- Two of these hold the pivot of each swing bolt that clamps a pressure tank's lid. A tank has three bolts, so 1,800 lugs are needed a year.
- Tank wall: 304 stainless tube, 140 mm outside diameter.
- Pivot: an M8 screw, level and square to the tank's radius, 84 mm from the tank's axis.
- The bolt's eye is 18 mm across and 9 mm wide. The faces of a pair that look at each other stand 10 mm apart, evenly about the bolt.
- At 4.5 bar each bolt pulls upward with 2.1 kN, half on each lug.
- The bolt must swing outward freely.
- Wet cleaning with isopropyl alcohol.

With 1,800 a year, a flat piece that fits either side of the bolt is the simplest answer. It is laser cut from 5 mm 304 sheet and welded to the tube by its straight end.

That end is 14.2 mm from the pivot, so it meets the tube where the lug's inner face lies, 5 mm off the bolt's centre line. Towards its outer face a gap of about half a millimetre opens, which the weld fills.

The lug is 24 mm high. Its half of the pull, 1.04 kN, bends the root with 14.8 N m. Over 5 x 24² / 6 = 480 mm³, this gives 31 MPa.

The outer end is a 12 mm radius round an 8.4 mm hole for the M8 screw. It leaves 7.8 mm of metal around the hole and no corners to catch a hand.

CAD program (build123d, mm):

```python
"""Tank lug, drawn lying flat. The origin is on the pivot's axis, in one face; the tank's axis lies 84 towards -x, and y points up on the tank."""

import math
from build123d import *

CUT = Mode.SUBTRACT
CLEARANCE = {2.9: 3.4, 3: 3.4, 4: 4.5, 5: 5.5, 6: 6.6, 8: 8.4}
TANK_D = 140
SWING_R = 84
LUG_T = 5
LUG_H = 24
LUG_GAP = 10


def strip(x0, x1, y0, y1, mode=Mode.ADD):
    with Locations(((x0 + x1) / 2, (y0 + y1) / 2)):
        Rectangle(abs(x1 - x0), abs(y1 - y0), mode=mode)


root = math.sqrt((TANK_D / 2) ** 2 - (LUG_GAP / 2) ** 2) - SWING_R
with BuildPart() as part:
    with BuildSketch():
        Circle(LUG_H / 2)
        strip(root, 0, -LUG_H / 2, LUG_H / 2)
        Circle(CLEARANCE[8] / 2, mode=CUT)
    extrude(amount=LUG_T)

result = part.part
```
